Inside a cryopump, a louver hangs in the mouth of a round copper shield at 80 K. Four of these brackets hold it there and carry its heat into the shield.

- Shield: inside radius 171 mm, wall 1.2 mm. The bracket stays on it for good, with good thermal contact.
- Louver: a flat copper spoke with 0.2 mm of indium foil on top. An M4 screw comes up through it, 158 mm from the axis, into a nut (7 mm across flats) fixed on the bracket. The louver must come off from below.
- Heat: about 4 W through each bracket, with no more than 6 K lost in it.
- Room: from 145 mm radius out to the shield, and 40 mm above the spoke.
- High vacuum, cycled between 80 K and 70 °C.
- Number needed: 1,200 a year.

Heat flow picks the material: OFHC copper conducts about 500 W/m·K at 80 K. A strip 3 × 14 mm loses 4 W × 0.02 m / (500 × 42 mm²) = about 4 K along 20 mm.

An angle does both jobs. The foot, 20 mm long, lies flat on the foil, with a 4.5 mm hole for the screw. The nut sits on it nearly 3 mm clear of the bend. The leg rises 26 mm and gives about 20 × 14 mm of face to solder to the shield.

Width is a compromise. The shield curves away 0.14 mm behind a flat 14 mm leg, which is a good solder gap. At 28 mm it would be nearly 0.6 mm, too thick to fill well.

Laser cutting and one bend need no tooling. The inside radius equals the thickness, which soft copper takes without cracking.

The part in OpenSCAD (millimetres):

```openscad
// Shield tab. The origin is on the back of the leg, level with the foot's underside
// and 170.85 mm (TAB_R) from the shield's axis; x points outward, z up.

$fn = 96;

SHIELD_R = 171;
SPOKE_T = 3;
SPOKE_W = 14;
SPOKE_HOLE_R = 158;
TAB_FOOT = 20;
TAB_H = 26;
TAB_R = SHIELD_R - 0.15;

eps = 0.01;

function arc(centre, r, from, to, steps = $fn / 4) =
    [for (i = [0 : steps])
        let (a = from + (to - from) * i / steps)
        centre + r * [cos(a), sin(a)]];

module holes(places, d, depth) {
    for (p = places)
        translate([p[0], p[1], -eps])
            cylinder(d = d, h = depth + 2 * eps);
}

// A strip of sheet, bent to an inside radius of one thickness.
module folded(foot, height, t, width) {
    bend = [-2 * t, 2 * t];
    rotate([90, 0, 0])
        linear_extrude(width, center = true)
            polygon(concat(
                [[-foot, 0]],
                arc(bend, 2 * t, -90, 0),
                [[0, height], [-t, height]],
                arc(bend, t, 0, -90),
                [[-foot, t]]
            ));
}

difference() {
    folded(TAB_FOOT, TAB_H, SPOKE_T, SPOKE_W);
    holes([[SPOKE_HOLE_R - TAB_R, 0]], 4.5, SPOKE_T);
}
```
